A robot arm stands on a square steel column, which is welded between a floor plate and a top plate. The joints between column and plates need stiffening.

- Column: 609.6 mm square outside, flat to within 45 mm of each corner.
- Top plate: reaches 70 mm beyond each column face. The floor plate reaches 245 mm.
- The same piece serves at both plates, two to each column face, centred 175 mm to either side of the face's middle.
- Under the top plate, M20 nuts (35 mm across corners) sit 240 mm from the face's middle and 35 mm out from the column. A spanner must get at them.
- Load: the column brings up to 35 kN m of bending into each plate, from any side.
- Hosed down nightly.
- 640 a year.

The stiffener has to spread the column's bending into the plate without blocking the nuts. I cut it from 15.88 mm S235 plate by laser, weld it on and paint it with the pedestal.

The gusset reaches 64 mm out from the column, so 6 mm of the top plate's overhang stays free for the weld round its end. It is 165 mm high. Its inner corner is cut off, which leaves 52 mm of foot and 153 mm of upright edge. If the gussets on two opposite faces carried the whole moment, each would take 35,000 / (2 × 0.343 × 2) = 25.5 kN. On a foot of 52 × 15.88 mm that is 31 MPa, and the bending at the column adds only about 16 MPa in the plate. Both are low for S235.

The sloping edge runs from 25 mm above the foot to 12 mm from the column, so both ends are blunt and leave metal to weld on. From the gusset's side to the nearest nut there are about 40 mm for the spanner.

The inner corner is cut off by 12 × 12 mm because the column's own weld to the plate fills it. A square corner would run 5.7 mm into a weld of 8 mm leg, and the gusset would not seat. The cut clears that weld by just under 3 mm. The gusset's own welds run across the gap and close it to the wash water.

The part in build123d (millimetres):

```python
"""Gusset."""

from functools import cache
from build123d import *

GUSSET_T = 15.88
GUSSET = [(0, 0, -12), (64, 0), (64, 25), (12, 165), (0, 165)]  # the cut corner clears the column's weld


def outline(points):
    """A face through (x, y) corners; a third number rounds that corner, or chamfers it if negative."""
    if sum(a[0] * b[1] - a[1] * b[0] for a, b in zip(points, [*points[1:], points[0]])) < 0:
        points = points[::-1]
    with BuildSketch() as sketch:
        Polygon(*[p[:2] for p in points], align=None)
        for x, y, size in [p for p in points if len(p) == 3]:
            corner = vertices().sort_by_distance((x, y, 0))[0]
            fillet(corner, size) if size > 0 else chamfer(corner, -size)
    return sketch.sketch


def rounds(places, d, low, high, mode=Mode.ADD):
    add([at * Solid.make_cylinder(d / 2, high - low, Plane.XY.offset(low)) for at in places], mode=mode)


def holes(places, d, low, high=0):
    rounds(places, d, low, high, Mode.SUBTRACT)


def plate(face, thick, *patterns):
    """A flat piece on z = 0; each pattern is a list of places and their holes' diameter."""
    with BuildPart() as part:
        extrude(face, thick)
        for places, d in patterns:
            holes([Pos(at.position.X, at.position.Y) for at in places], d, 0, thick)
    return part.part


@cache
def make_gusset():
    return plate(outline(GUSSET), GUSSET_T)


result = make_gusset()
```
